- Covers the top contact of an outdoor fuse unit and backs up the spring behind it.
- Heights count from the insulator's axis.
- Held against a steel insert that ends at 70 mm: one M8 carriage bolt at 55 mm, and two 4.4 mm holes in the insert at 45 and 65 mm for location.
- The contact is a strip 34 mm wide that lies inside. Its foot, 25 × 1.5 mm, must pass to the outside between 70 and 78 mm, to lie under the terminal.
- A coil spring of 22 mm diameter pushes outward at 149 mm with up to 70 N.
- A 4 mm guide pin with a 7 mm head slides and tilts slightly at the same height. Its head must be stopped from outside.
- The side facing the fuse stays open.
- Rain, sun, −40 °C. 30,000 a year.

The spring pushes 79 mm beyond the support, right across the opening for the contact's foot. That is 5.5 N m. Flat 1.5 mm sheet, 44 mm wide, would have 18 mm left beside a 26 mm slot, and 820 MPa in it. Folded into a channel 23 mm deep, the same sheet sees under 20 MPa, and the sides shelter the spring. The contact's working end lies just beyond their edges, so blown rain can reach it.

I stamp it from 304 stainless in a progressive die, which suits the volume and needs no coating. The inside bend radius is one thickness. The channel is 41 mm wide inside, so the contact has 3.5 mm a side.

The bolt hole is an 8.8 mm square, because the end of the carriage bolt's square neck reaches into it. Two half-sheared pegs, 0.9 mm high, enter the insert and keep the hood straight on its single bolt. A 5.5 mm hole lets the guide pin tilt but stops its head. The free corners are rounded to 9 mm.

The model, in FreeCAD:

```python
"""Hood."""

import math

import FreeCAD as App
import Part
from FreeCAD import Vector

BOLT_Z = 55
SQUARE_HOLE = 8.8
KEY_D = 4
HOOD_KEY_H = 0.9
KEY_Z = (BOLT_Z - 10, BOLT_Z + 10)
PIVOT_X, PIVOT_Z, LEAN = -183, 113, 2.5
TUBE_X = 2
TUBE_Z = 50
TUBE_L = 300
SLEEVE_L = 36
SOCKET_L = 30
UPPER_X = TUBE_X + TUBE_L - SOCKET_L
NECK_L = 14
BUTTON_T = 2
NOSE_D = 19
NOSE_L = 11
NOSE_R = 4
CROWN_R = 30
CORNER_Y = NOSE_D / 2 - NOSE_R
CORNER_Z = NOSE_L - CROWN_R + math.sqrt((CROWN_R - NOSE_R) ** 2 - CORNER_Y**2)
SEAT_X = UPPER_X + SLEEVE_L + NECK_L
HOLDER = App.Placement(Vector(PIVOT_X, 0, PIVOT_Z), App.Rotation(Vector(0, 1, 0), LEAN))
CAP_AT = App.Placement(Vector(SEAT_X + BUTTON_T, 0, TUBE_Z), App.Rotation(Vector(0, 1, 0), 90))
HOOD_X, HOOD_T, HOOD_W, HOOD_DEPTH, HOOD_Z, HOOD_CORNER = 175, 1.5, 44, 23, (40, 170), 9
HOOD_SLOT_W = 26
HOOD_SLOT_Z = (68.5, 79)
NOSE = (HOLDER * CAP_AT).multVec(Vector(0, 0, CORNER_Z - CORNER_Y))
SOCKET_Z = NOSE.z
GUIDE_HOLE = 5.5


def block(x, width, z, radius):
    """Block between two x and two z, its upright edges at the far x rounded."""
    box = Part.makeBox(x[1] - x[0], width, z[1] - z[0], Vector(x[0], -width / 2, z[0]))
    edges = [e for e in box.Edges
             if abs(e.CenterOfMass.x - x[1]) < 0.01 and abs(e.CenterOfMass.y) > 1]
    return box.makeFillet(radius, edges)


def keys(x, height):
    """The two pegs that enter an end insert."""
    return [Part.makeCylinder(KEY_D / 2, abs(height), Vector(x, 0, z), Vector(height, 0, 0))
            for z in KEY_Z]


back_x = HOOD_X - HOOD_DEPTH
hood = block((back_x, HOOD_X), HOOD_W, HOOD_Z, 2 * HOOD_T)
corners = [e for e in hood.Edges
           if abs(e.CenterOfMass.x - back_x) < 0.01 and abs(e.CenterOfMass.y) < 0.01]
hood = hood.makeFillet(HOOD_CORNER, corners)
hood = hood.cut(block((back_x - 1, HOOD_X - HOOD_T), HOOD_W - 2 * HOOD_T,
                      (HOOD_Z[0] - 1, HOOD_Z[1] + 1), HOOD_T))

inner_x = HOOD_X - HOOD_T
hood = hood.cut([
    Part.makeBox(HOOD_T, SQUARE_HOLE, SQUARE_HOLE,
                 Vector(inner_x, -SQUARE_HOLE / 2, BOLT_Z - SQUARE_HOLE / 2)),
    Part.makeCylinder(GUIDE_HOLE / 2, HOOD_T, Vector(inner_x, 0, SOCKET_Z), Vector(1, 0, 0)),
    Part.makeBox(HOOD_T, HOOD_SLOT_W, HOOD_SLOT_Z[1] - HOOD_SLOT_Z[0],
                 Vector(inner_x, -HOOD_SLOT_W / 2, HOOD_SLOT_Z[0])),
])
hood = hood.fuse(keys(inner_x, -HOOD_KEY_H)).removeSplitter()
hood = hood.cut(keys(HOOD_X, -HOOD_KEY_H))

result = hood
Part.show(result)
```
